Inside a robot's hollow forearm, an 18 mm cable bundle has to be held 68 mm in from the flat face of a side boss. The boss is 92 mm across and has a cast 46 mm opening, with four M6 threads on a 66 mm circle round it. The bundle sits in a bought clamp with an M8 stud 11 mm long, which holds the bundle's centre 36 mm from the clamp's seat; seen along the stud, the clamp measures about 22 x 28 mm. No hand reaches the place from inside. The load is the weight and whip of the harness, about 30 N. The hall is dusty. We need 400 pieces a year.

Nobody can reach the clamp's place from inside, so the clamp is screwed to this post on the bench, and both go in through the opening. The clamp's diagonal of about 36 mm passes the 46 mm hole.

The post reaches 32 mm in from the boss, and the clamp's 36 mm make up the 68. Its stem is 22 mm thick, which leaves 7 mm round the M8 thread; the thread is 14 mm deep for the 11 mm stud.

An 86 mm flange, 6 mm thick, spans the opening and takes four M6 screws. A 43.8 mm step enters the hole with 1.1 mm to spare all round, because the hole stays as cast.

With only 30 N to carry, 6061 aluminium is strong enough and quick to cut. Every surface but the screw holes is round, so it is turned from bar, then drilled, tapped and painted.

CAD program (CadQuery, mm):

```python
"""Cable post."""

import cadquery as cq

PITCH = {4: 0.7, 5: 0.8, 6: 1, 8: 1.25, 10: 1.5, 12: 1.75, 16: 2, 20: 2.5, 24: 3}
CLEAR = {4: 4.5, 5: 5.5, 6: 6.6, 8: 9, 10: 11, 12: 13.5, 16: 17.5, 20: 22, 24: 26}


def tap_drill(size):
    return round(size - PITCH[size] + 0.01, 1)


POST_PCD = 66

lead = 0.8
start, flange_end, land_end, top = -6, 0, 6, 32
flange_r, land_r, post_r = 86 / 2, 43.8 / 2, 22 / 2

piece = (
    cq.Workplane("XZ")
    .polyline([
        (0, start),
        (flange_r - lead, start),
        (flange_r, start + lead),
        (flange_r, flange_end - lead),
        (flange_r - lead, flange_end),
        (land_r, flange_end),
        (land_r, land_end - lead),
        (land_r - lead, land_end),
        (post_r, land_end),
        (post_r, top - lead),
        (post_r - lead, top),
        (0, top),
    ])
    .close()
    .revolve(360, (0, 0), (0, 1))
)

POST_HOLES = (
    cq.Workplane("XY", origin=(0, 0, start - 1))
    .polarArray(POST_PCD / 2, 45, 360, 4)
    .circle(CLEAR[6] / 2)
    .extrude(flange_end - start + 2)
)

size, depth = 8, 14
r, core = size / 2, tap_drill(size) / 2
drill_depth = depth + 2 * PITCH[size]
end_tap = (
    cq.Workplane("XZ")
    .polyline([
        (0, top + 1),
        (r, top + 1),
        (r, top - depth),
        (core, top - depth),
        (core, top - drill_depth),
        (0, top - drill_depth - 0.6 * core),
    ])
    .close()
    .revolve(360, (0, 0), (0, 1))
)

result = piece.cut(POST_HOLES).cut(end_tap)
```
